When a groomer turns the tension screw of a pair of scissors with a coin, this plate makes it click and hold. It lies in an 8.2 mm round recess; heights are from the recess floor. Below it, disc springs bear on it along a 4.2 mm circle at 0.69 mm and push up with 28 N. Above it, the screw head's underside is at 1.3 mm, with 16 evenly spaced round hollows centred 3.1 mm from the axis, each 0.1 mm deep with a 1.5 mm spherical radius. A post 3.47 mm across four flats, 3.99 mm over its rounded corners, passes through and must keep the plate from turning. The plate moves down with the screw and must always pass the full spring force. Oil and damp reach it; 5,000 a year.

The springs already supply the force, so the plate needs no arms of its own: it is a flat 8 mm disc of stainless spring steel 301, 0.4 mm thick. At this volume it is stamped from strip, with the pips embossed in the same tool.

Four pips stand 0.3 mm high on the 3.1 mm radius, 90 degrees apart, so all four drop into hollows together at every sixteenth of a turn. Each tapers from 1 mm at its foot to 0.4 mm at its top and has a matching dimple behind it. Plate and pip together are 0.7 mm high, which fills the 0.61 mm up to the head and reaches almost 0.09 mm into the hollow. To click, the plate sinks by that much against the springs. Its flat face stays 0.2 mm clear of the head, so only the pips touch.

The square hole is 3.55 mm with 0.75 mm corners, free to slide on the post without turning far.

CAD program (CadQuery, mm):

```python
"""Click plate, pips up. z = 0 is its underside, which lies 0.69 mm above the recess floor."""

import cadquery as cq

NOTCH_CIRCLE = 3.1
SQUARE_HOLE = 3.5
SQUARE_HOLE_R = 0.75
PLATE_D, PLATE_T, PLATE_HOLE, PIPS, PIP_D, PIP_H = 8, 0.4, SQUARE_HOLE + 0.05, 4, 0.4, 0.3

hole = (
    cq.Workplane("XY")
    .rect(PLATE_HOLE, PLATE_HOLE)
    .extrude(PLATE_T)
    .edges("|Z")
    .fillet(SQUARE_HOLE_R)
)
plate = cq.Workplane("XY").circle(PLATE_D / 2).extrude(PLATE_T).cut(hole)

pip = cq.Solid.makeCone(PIP_D / 2 + PIP_H, PIP_D / 2, PIP_H)
pips = (
    cq.Workplane("XY")
    .polarArray(NOTCH_CIRCLE, 0, 360, PIPS)
    .eachpoint(lambda loc: pip.moved(loc))
)

result = plate.union(pips.translate((0, 0, PLATE_T))).cut(pips)
```
